Strong magnets are glued on a steel rotor disc with their poles alternating, so neighbours try to slide together before the glue has set. A locating part must space them, and stay in place as a safeguard against sliding.

- Magnets: 24, each 80 mm radially, 40 mm across and 20 mm high, centred at radius 230 mm, 15° apart. They are used as sintered and coated, without grinding.
- Disc: flat steel face with three M5 threads on a 566 mm circle, each midway between two magnets.
- Spacers stand on the disc outside radius 306 mm.
- Resin is later poured on top, up to the magnets' faces, and must seal their sides.
- It must not short-circuit the magnets' flux.
- Speed: up to 240 rpm. Braking torque: 800 N m, shared by 48 magnets.
- Damp air, 20 years. Each turbine takes two, which makes 600 a year.

This is a flat ring with 24 windows. Steel would lead the flux from one pole straight to the next, so it is aluminium.

Each window is 81 x 41 mm. The half millimetre on every side takes up the variation of unground magnets, and about 9 mm of metal remains between windows at their inner ends.

The forces are small. A magnet of 0.48 kg at 0.23 m and 25 rad/s pulls outward with 70 N, and braking adds 800 / (0.23 x 48) = 72 N sideways. A sheet of 3 mm carries that, and leaves 17 mm of each magnet's side bare for the resin.

The ring runs from 368 to 590 mm across. The outer edge gives the three 5.5 mm screw holes 9 mm of metal and stays 11 mm inside the spacers.

It is laser cut, which needs no tool for so many windows, and 5052 withstands the damp uncoated.

The model, in build123d:

```python
"""Magnet cage. Spaces the magnets while their glue sets, and keeps them from sliding."""

from build123d import *

POLES = 24
MAGNET_R = 230
MAGNET_L = 80
MAGNET_W = 40
CAGE_D, CAGE_BORE, CAGE_T, CAGE_PLAY, CAGE_PCD, CAGE_SCREWS, CAGE_START = 590, 368, 3, 1, 566, 3, 52.5  # the windows take magnets as sintered and coated
CLEAR = {5: 5.5, 6: 6.6, 8: 9, 10: 11, 12: 13.5, 16: 17.5, 20: 22, 24: 26, 30: 33}


def around(count, radius=0, z=0, start=0):
    """Places spaced evenly about z, each with its x outward."""
    return [Rot(0, 0, start + 360 * k / count) * Pos(radius, 0, z) for k in range(count)]


CAGE_HOLES = around(CAGE_SCREWS, CAGE_PCD / 2, start=CAGE_START)

with BuildPart() as part:
    with BuildSketch():
        Circle(CAGE_D / 2)
        Circle(CAGE_BORE / 2, mode=Mode.SUBTRACT)
        with PolarLocations(MAGNET_R, POLES):
            Rectangle(MAGNET_L + CAGE_PLAY, MAGNET_W + CAGE_PLAY, mode=Mode.SUBTRACT)
        with Locations(*CAGE_HOLES):
            Circle(CLEAR[5] / 2, mode=Mode.SUBTRACT)
    extrude(amount=CAGE_T)

result = part.part
```
